This is the upper eye of the hinge on which a stabilizer leg swings out from a lifting platform. From the platform's corner, x runs along its long side and y outward: the eye is welded into a steel angle whose inner faces lie at x = 10 and y = 10 mm, and holds a 19.94 mm pin upright at x = 50, y = 65, with 15 mm of height between the leg's space and the pin's head. When the foot bears, the leg's 62 mm barrel pushes the pin sideways toward the platform with 24 kN and presses up under the eye with 5 kN; 400 are made a year, for dry indoor use.

A flat plate in the angle's corner carries both forces straight into two welds, 61 mm long on one side and 43 on the other. I laser-cut it from 15 mm S235.

The plate's corner at x = 10, y = 10 is cut off at 45°, 12 mm along each edge. An angle 10 mm thick is rolled with a root radius of about 10 mm, which would hold a square corner some 3 mm off both faces; the cut clears it, and takes 12 mm from each weld.

The round end has a 33 mm radius, which covers the 62 mm barrel that thrusts against it and leaves 23 mm of steel round the hole. The pin's 24 kN on 20 × 15 mm is 80 MPa of bearing pressure. The upward 5 kN acts 55 mm from the long weld; if that edge alone carried it, the plate would see about 120 MPa of the 235 at which it yields.

The hole is 20.3 mm. That gives the pin about 0.36 mm of play, so it still enters after welding and needs no reaming.

CAD program (CadQuery, mm):

```python
"""Hinge lug."""

import cadquery as cq

ANGLE_T = 10
PIVOT_IN, PIVOT_OUT = 50, 65  # the leg's pivot from the deck's corner
LUG_R = 33
LUG_T = 15
LUG_SNIPE = 12  # clears the angle's root radius
PIN_HOLE = 20.3

result = (
    cq.Workplane("XY")
    .moveTo(ANGLE_T + LUG_SNIPE, ANGLE_T)
    .lineTo(PIVOT_IN + LUG_R, ANGLE_T)
    .lineTo(PIVOT_IN + LUG_R, PIVOT_OUT)
    .threePointArc((PIVOT_IN, PIVOT_OUT + LUG_R), (PIVOT_IN - LUG_R, PIVOT_OUT))
    .lineTo(ANGLE_T, PIVOT_OUT)
    .lineTo(ANGLE_T, ANGLE_T + LUG_SNIPE)
    .close()
    .moveTo(PIVOT_IN, PIVOT_OUT)
    .circle(PIN_HOLE / 2)
    .extrude(LUG_T)
)
```
